Turning a handwheel on a toy's back pushes a syringe piston. This part joins the two: it takes the wheel's torque and drives a toothed rack.

Positions along its axis are from the rack's middle plane, outward positive:
- Rack: module 0.75, 20°, 5.7 mm wide, pitch line 4.35 mm from this axis. Its teeth are 0.15 mm thinner than half the pitch, which gives the backlash. A 15° click must move it 1.0 to 1.15 mm.
- Inner bearing: a 4.1 mm opening in a floor whose face is at -3.0 mm, with free space behind.
- Outer bearing: a hole from 3.95 to 14.9 mm, narrowing from 5.39 to 5.15 mm.
- Handwheel: seated at 15.1 mm, with a socket up to 5.2 mm deep. Its shape follows this part's end.
- A child may apply 0.2 N m.
- It is dropped in from outside, before the cover with the outer bearing.

One per toy, 60,000 a year.

At module 0.75, 11 teeth move the rack π × 0.75 × 11/24 = 1.08 mm a click; 10 teeth would give 0.98 and 12 would give 1.18, both outside the limits. The 4.35 mm offset sets a profile shift of 0.3 modules.

Gear and spindle are one acetal moulding, which runs in plain plastic bearings and has no joint to slip. At 0.2 N m the rack pushes back with 200/4.125 = 48 N. The teeth are made stout, with full thickness and spread roots. One tooth across the rack's width sees about 48/(5.7 × 0.75 × 0.3) = 37 MPa.

A 4 mm stub turns in the floor. The spindle tapers from 5.2 to 5.0 mm to follow the outer bearing. Its end has two flats 3.6 mm apart, which carry the handwheel's torque at about 15 MPa in shear. Narrow holes core the piece from both ends, so that it does not sink, and leave a solid web between them.

The part in CadQuery (millimetres):

```python
"""Pump pinion."""

from math import acos, cos, degrees, pi, radians, sin, sqrt, tan
import cadquery as cq

BACK_FLOOR = -3
RACK_HALF = 2.85
PUMP_MODULE = 0.75
PUMP_TEETH = 11
PUMP_SHIFT = 0.3
SPINDLE_D = 5
SPINDLE_FLATS = 3.6
STUB_D = 4
SPINDLE_TOP = 20.1
HOUSING_TOP = 14.9


def polar(length, angle):
    return length * cos(radians(angle)), length * sin(radians(angle))


def turned(*corners):
    """A half section (radius, height) revolved about z."""
    return cq.Workplane("XZ").polyline(corners).close().revolve(360, (0, 0, 0), (0, 1, 0))


def cone(d_start, d_end, start, end):
    return turned((0, start), (d_start / 2, start), (d_end / 2, end), (0, end))


def gear(module, teeth, shift, start, end, addendum, dedendum=1.25):
    """An involute gear of 20 degrees with its first tooth on -x, at the rack.

    Its stout teeth leave the backlash to their mate, and spread toward their roots.
    """
    pitch = module * teeth / 2
    base = pitch * cos(radians(20))
    root, tip = pitch + module * (shift - dedendum), pitch + module * (shift + addendum)
    spread = 0.22 * module

    def involute(radius):
        angle = acos(min(base / radius, 1))
        return tan(angle) - angle

    def flank(radius, middle, side, wider=0):
        half = module * (pi / 2 + 2 * shift * tan(radians(20))) / (2 * pitch) + wider / radius
        return polar(radius, middle + side * degrees(half + involute(pitch) - involute(radius)))

    profile = cq.Workplane("XY", origin=(0, 0, start))
    for k in range(teeth):
        middle = 180 + 360 * k / teeth
        foot = flank(root, middle, -1, spread)
        profile = profile.lineTo(*foot) if k else profile.moveTo(*foot)
        profile = (
            profile
            .threePointArc(flank((root + base) / 2, middle, -1, spread / 4), flank(base, middle, -1))
            .threePointArc(flank((base + tip) / 2, middle, -1), flank(tip, middle, -1))
            .lineTo(*flank(tip, middle, 1))
            .threePointArc(flank((base + tip) / 2, middle, 1), flank(base, middle, 1))
            .threePointArc(flank((root + base) / 2, middle, 1, spread / 4), flank(root, middle, 1, spread))
        )
    return profile.close().extrude(end - start)


def spindle_flats(start, end):
    """The spindle's end, whose two flats carry the handwheel's torque."""
    half, radius = SPINDLE_FLATS / 2, (SPINDLE_D - 0.1) / 2
    v = sqrt(radius**2 - half**2)
    return (
        cq.Workplane("XY", origin=(0, 0, start))
        .moveTo(half, -v)
        .lineTo(half, v)
        .threePointArc((0, radius), (-half, v))
        .lineTo(-half, -v)
        .threePointArc((0, -radius), (half, -v))
        .close()
        .extrude(end - start)
    )


def make_pump_pinion():
    """z runs out of the robot's back."""
    shoulder, end = HOUSING_TOP + 0.2, BACK_FLOOR - 2.6
    gear_top, lead = RACK_HALF + 1, 0.3
    # the stub with a lead-in at its end, and the tapered spindle
    shaft = turned(
        (0, end),
        (STUB_D / 2 - lead, end),
        (STUB_D / 2, end + lead),
        (STUB_D / 2, gear_top),
        ((SPINDLE_D + 0.22) / 2, gear_top),
        (SPINDLE_D / 2, shoulder),
        (0, shoulder),
    )
    return (
        gear(PUMP_MODULE, PUMP_TEETH, PUMP_SHIFT, BACK_FLOOR + 0.15, gear_top, addendum=0.95)
        .union(shaft)
        .union(spindle_flats(shoulder, SPINDLE_TOP))
        .faces(">Z").edges().chamfer(0.3)
        .cut(cone(2, 1.75, end, end + 15))
        .cut(cone(1.5, 1.3, SPINDLE_TOP, SPINDLE_TOP - 9))
    )


result = make_pump_pinion()
```
